At each end of a servo motor's rotor, this part takes the small weights that balance it for 3000 rpm. It goes onto a steel hub, 64.09 to 64.11 mm in diameter and 3 mm long, against the end of the rotor core, and must still grip at 125 °C. At the front, a fixed plate lies 1 mm beyond the hub's end, and its screw heads come as close as 43.7 mm to the axis; two per motor make 40,000 a year.

Brass carries no flux from the ends of the magnets, and it stamps cleanly. The ring is blanked with its holes, then bored for the fit.

Warm brass outgrows the steel hub, by about 0.05 mm at 125 °C. A 64 H7 bore gives 0.06 to 0.11 mm of interference when cold, so a little is left at the worst limits. One edge of the bore has a 0.5 mm lead-in for pressing on.

The ring is as thick as the hub is long, 3 mm, which keeps the 1 mm to the plate. Its 86 mm diameter passes the screw heads by 0.7 mm.

Twelve 4 mm holes lie on a 75 mm circle, midway across the ring, with 3.5 mm of brass on either side. A steel plug that fills one weighs 0.3 g and corrects about 11 g mm.

The model, in FreeCAD:

```python
"""Balance ring. Weights go into its holes when the rotor is balanced."""

import FreeCAD as App
import Part
from FreeCAD import Vector

LEAD = 0.5  # lead-in chamfers
CORE_HUB = 64
BALANCE_D = 86
BALANCE_T = 3
BALANCE_CIRCLE, BALANCE_HOLE, BALANCE_HOLES = 75, 4, 12

ring = Part.makeCylinder(BALANCE_D / 2, BALANCE_T)

holes = []
for i in range(BALANCE_HOLES):
    turn = App.Rotation(Vector(0, 0, 1), i * 360 / BALANCE_HOLES)
    centre = turn.multVec(Vector(BALANCE_CIRCLE / 2, 0, 0))
    holes.append(Part.makeCylinder(BALANCE_HOLE / 2, BALANCE_T, centre))
ring = ring.cut(holes)

ring = ring.cut(Part.makeCylinder(CORE_HUB / 2, BALANCE_T))
bore_edges = [
    e for e in ring.Edges
    if isinstance(e.Curve, Part.Circle)
    and abs(e.Curve.Radius - CORE_HUB / 2) < 1e-6
    and abs(e.CenterOfMass.z) < 1e-6
]
ring = ring.makeChamfer(LEAD, bore_edges)

result = ring
Part.show(result)
```
